- Fixed lower half of a hand-set tilting mount under a camera positioner. Datum: the tilt axis, x along it, z up. Travel ±10°.
- Below: a flat seat at z −125, M6 threads at (25, 25) and (−25, −25).
- Above: a 68 mm square block slides on an arc of radius 117. Two strips on it, inner faces at x ±10.2, carry 90° ridges at radius 113.8 reaching in to x ±8.75. Their upper flanks must pull the block down.
- A worm along y at z −114.55, crest 11.6 mm. End plates at y ±34 hold it: spigots 11.97 × 4, M3 screws at x ±11.5, 5.5 below the worm.
- The block's toothed sector, tip radius 110.35, passes over the middle.
- A 3 mm pin in the block at x 13.3, tip radius 119.5, must be stopped at both ends.
- Load: 65 N down, 5 N m about the tilt axis. The angle must be readable.
- Indoors; 60 a year.

The sliding arc has to be true and free of shake, so I mill the base from C360 brass, which cuts cleanly, and lap the radius-117 way. A 20 mm tongue stands in the middle up to radius 111.3, about 1 mm short of the sector's teeth. Each side has a 90° groove 1.6 mm deep, whose overhanging flank draws the block down.

A 12 mm bore passes the worm from either end. It breaks through the tongue's top, so a 12.4 × 56 mm window opens it for the sector. That leaves 2.2 mm of wall at the grooves. With a 50 mm window the brass over the bore would thin to a 0.1 mm lip at each end, which would tear or fold into the worm's way; 56 mm leaves 0.8 mm there. The two M6 heads sit in counterbores on a 3 mm floor, which puts them below the way.

The pin runs in a slot 3.4 mm wide and 44.4 mm long: at its tip, 10° each way plus the pin's width. Degree marks from −13 to +13 are engraved 0.2 mm deep on one side.

The model, in FreeCAD:

```python
"""Goniometer base."""

import math
import FreeCAD as App
import Part
from FreeCAD import Vector

PITCH = {2: 0.4, 2.5: 0.45, 3: 0.5, 4: 0.7, 5: 0.8, 6: 1.0}
CLEAR = {2: 2.4, 2.5: 2.9, 3: 3.4, 4: 4.5, 5: 5.5, 6: 6.6}
CBORE = {2: 4.2, 3: 6.2, 6: 11}
LEAD_IN = 0.3  # chamfer on seats and shaft ends
DOWEL = 3


def lead_angle(module, d, starts):
    """Of a worm with this normal module and pitch diameter; the wheel's helix angle is the same."""
    return math.degrees(math.asin(starts * module / d))


def over_helix(size, helix):
    """A size square to the teeth, as it measures along the worm."""
    return size / math.cos(math.radians(helix))


GRID = 25  # M6 on the 25 mm grid of a metric breadboard
BASE_HOLES = [(GRID, GRID), (-GRID, -GRID)]
GONIO, GONIO_H, PIVOT_H, LEVEL_RANGE = 68, 29, 96, 10
GONIO_TOP, GONIO_BOTTOM = -PIVOT_H, -PIVOT_H - GONIO_H
WAY_R = 117  # lapped, greased and drawn down by the gibs: it has no play
TONGUE_W, TONGUE_R = 20, 111.3
VEE_R, VEE = 113.9, 1.6  # 90 degree grooves in the tongue, in place of a dovetail
GIB_W = 6.2
GIB_GAP = 0.2
GIB_X = TONGUE_W / 2 + GIB_GAP + GIB_W / 2
LEVEL_MODULE = 0.8
LEVEL_TEETH = 273
LEVEL_WORM_D = 10
LEVEL_HELIX = lead_angle(LEVEL_MODULE, LEVEL_WORM_D, 1)
SECTOR_R = over_helix(LEVEL_MODULE * LEVEL_TEETH / 2, LEVEL_HELIX)
LEVEL_WORM_Z = -round(SECTOR_R + LEVEL_WORM_D / 2, 2)
LEVEL_BORE, LEVEL_WINDOW = 12, 56  # long enough to leave no feather edge over the bore
BUSH_SCREWS = [(-11.5, -5.5), (11.5, -5.5)]
BASE_SEAT_Z = GONIO_BOTTOM + 3  # under the two M6 heads
STOP_TIP = 119.5
STOP_SLOT_W = 3.4
STOP_SLOT_Z = -120.5
STOP_SLOT_L = 2 * ((STOP_TIP - LEAD_IN) * math.sin(math.radians(LEVEL_RANGE)) + DOWEL / 2)
DEGREE_TICKS, TICK_W, TICK_DEEP, TICK_GAP = 13, 1, 0.2, 0.6
BUSH_TAP = 7


def revolved(points, centre, axis):
    """A solid of revolution from the corners of its half section."""
    return Part.Face(Part.makePolygon(points + points[:1])).revolve(centre, axis, 360)


def turned(*profile):
    """A solid of revolution about z from (diameter, z) corners."""
    return revolved([Vector(d / 2, 0, z) for d, z in profile], Vector(0, 0, 0), Vector(0, 0, 1))


def tapped(size, depth):
    """A blind thread down from z = 0; the core hole runs two pitches further."""
    core, end = size - PITCH[size], depth + 2 * PITCH[size]
    return turned((0, 0), (size, 0), (size, -depth), (core, -depth), (core, -end), (0, -end - core / 2 * math.tan(math.radians(20))))


def bored(size, seat, depth):
    return turned((0, 0), (CBORE[size], 0), (CBORE[size], -seat), (CLEAR[size], -seat), (CLEAR[size], -depth), (0, -depth))


def facing(point, normal):
    """A place whose z axis is the outward normal of a face."""
    return App.Placement(point, App.Rotation(Vector(0, 0, 1), normal))


def way_block(radius, z, length, width):
    """A block between the height z and an arc about the tilt axis."""
    x = -width / 2
    end = -math.sqrt(radius ** 2 - (length / 2) ** 2)
    left, right = Vector(x, -length / 2, end), Vector(x, length / 2, end)
    arc = Part.Arc(left, Vector(x, 0, -radius), right).toShape()
    sides = Part.makePolygon([right, Vector(x, length / 2, z), Vector(x, -length / 2, z), left])
    return Part.Face(Part.Wire([arc] + sides.Edges)).extrude(Vector(width, 0, 0))


def about_tilt_axis(*section):
    """A ring about x from (x, radius) corners."""
    return revolved([Vector(x, r, 0) for x, r in section], Vector(0, 0, 0), Vector(1, 0, 0))


def slot(a, b, width, depth):
    """A slot between the end centres a and b, extruded along the vector depth."""
    along = (b - a).normalize()
    side = along.cross(depth).normalize() * (width / 2)
    tip = along * (width / 2)
    outline = [
        Part.LineSegment(a + side, b + side),
        Part.Arc(b + side, b + tip, b - side),
        Part.LineSegment(b - side, a - side),
        Part.Arc(a - side, a - tip, a + side),
    ]
    return Part.Face(Part.Wire([c.toShape() for c in outline])).extrude(depth)


def degree_ticks():
    """(angle, from radius, to radius) of the scale on the base."""
    start = WAY_R + TICK_GAP + TICK_W / 2
    return [(a, start, start + (3.5 if a % 5 == 0 else 2)) for a in range(-DEGREE_TICKS, DEGREE_TICKS + 1)]


def tick_marks(ticks):
    marks = []
    for angle, start, end in ticks:
        mark = slot(Vector(GONIO / 2, 0, -start), Vector(GONIO / 2, 0, -end), TICK_W, Vector(-TICK_DEEP, 0, 0))
        mark.rotate(Vector(0, 0, 0), Vector(1, 0, 0), angle)
        marks.append(mark)
    return marks


def level_bore():
    """The worm's bore along y, chamfered at both mouths."""
    r, end = LEVEL_BORE / 2, GONIO / 2
    profile = [(-end, 0), (-end, r + LEAD_IN), (-end + LEAD_IN, r), (end - LEAD_IN, r), (end, r + LEAD_IN), (end, 0)]
    points = [Vector(0, y, LEVEL_WORM_Z - radius) for y, radius in profile]
    return revolved(points, Vector(0, 0, LEVEL_WORM_Z), Vector(0, 1, 0))


def level_window():
    width = LEVEL_BORE + 2 * 0.2
    box = Part.makeBox(width, LEVEL_WINDOW, GONIO_TOP - LEVEL_WORM_Z, Vector(-width / 2, -LEVEL_WINDOW / 2, LEVEL_WORM_Z))
    return box.makeFillet(2.2, [e for e in box.Edges if e.BoundBox.ZLength > 1])


half = TONGUE_W / 2
base = way_block(WAY_R, GONIO_BOTTOM, GONIO, GONIO)
base = base.fuse(way_block(TONGUE_R, GONIO_BOTTOM, GONIO, TONGUE_W)).removeSplitter()
for s in (-1, 1):
    base = base.cut(about_tilt_axis((s * half, VEE_R - VEE), (s * (half - VEE), VEE_R), (s * half, VEE_R + VEE)))
    for x, z in BUSH_SCREWS:
        place = facing(Vector(x, s * GONIO / 2, LEVEL_WORM_Z + z), Vector(0, s, 0))
        base = base.cut(tapped(3, BUSH_TAP).transformed(place.toMatrix()))
base = base.cut(level_bore())
base = base.cut(level_window())
for x, y in BASE_HOLES:
    base = base.cut(bored(6, GONIO_TOP - BASE_SEAT_Z, GONIO_H).translated(Vector(x, y, GONIO_TOP)))
reach = (STOP_SLOT_L - STOP_SLOT_W) / 2
base = base.cut(slot(Vector(GIB_X, -reach, STOP_SLOT_Z), Vector(GIB_X, reach, STOP_SLOT_Z), STOP_SLOT_W, Vector(0, 0, GONIO_TOP - STOP_SLOT_Z)))
base = base.cut(tick_marks(degree_ticks()))

result = base.removeSplitter()
Part.show(result)
```
